- The long member of a robot's upper arm, between shoulder and elbow.
- At each end it goes over an aluminium spigot, 101.7 mm across for a bore of 102 mm and 55 mm long, up to a shoulder. The spigots are turned to suit each lot of tube. The shoulders are 717 mm apart.
- Each spigot has two opposite M5 threads, 25 mm from its shoulder, in the same plane at both ends.
- Outside limit 114 mm, so that the screws beside it can go in. Two band clamps for a hose go round it.
- Bending up to 1150 N m; twist up to 760 N m, when the robot swings round with this member upright. Sag should be small and the same each time.
- The lighter it is, the less the shoulder motor has to hold.
- Dry indoor use, 200 a year.

A plain round tube does this job, so it is sawn from drawn 6061-T6 and cross drilled; no other shaping is needed. The bore is 102 mm, which leaves a 0.15 mm gap for epoxy on the spigots. Drawn bores vary by some tenths from lot to lot, so each lot is measured before its spigots are turned, 0.3 mm under the bore.

The wall is 4 mm, making the outside 110 mm. Its section modulus is 34,000 mm³, so 1150 N m of bending gives 34 MPa and 760 N m of twist 11 MPa, far below the alloy's strength. The spare goes into stiffness, and the tube still weighs only 2.6 kg.

The bond carries the load. Over a 55 mm lap, bending shears it with 1,150,000 / (π x 51² x 55) = 2.6 MPa. Two opposite 5.5 mm holes at each end, 25 mm in, take M5 screws that fix the spigots as well. The length is 717 mm, shoulder to shoulder. Both ends are bonded in one jig, so the saw cut need not set the arm's alignment.

The part in FreeCAD (millimetres):

```python
"""Upper tube."""

import FreeCAD as App
import Part
from FreeCAD import Vector

CLEAR = {3: 3.4, 4: 4.5, 5: 5.5, 6: 6.6, 8: 9, 10: 11, 12: 13.5}
UPPER_ARM = 960
UPPER_D = 110
UPPER_T = 4
TUBE_SCREW_AT = 25

SHOULDER_NECK = 112  # length
ELBOW_NECK = 85
COLLARS = {SHOULDER_NECK: 17, ELBOW_NECK: 29}  # height of the cone
UPPER_L = UPPER_ARM - sum(neck + collar for neck, collar in COLLARS.items())


def washer(bore, outside, height):
    return Part.makeCylinder(outside / 2, height).cut(Part.makeCylinder(bore / 2, height))


tube = washer(UPPER_D - 2 * UPPER_T, UPPER_D, UPPER_L)
for z in (TUBE_SCREW_AT, UPPER_L - TUBE_SCREW_AT):
    tube = tube.cut(Part.makeCylinder(CLEAR[5] / 2, 2 * UPPER_D, Vector(0, -UPPER_D, z), Vector(0, 1, 0)))

result = tube
Part.show(result)
```
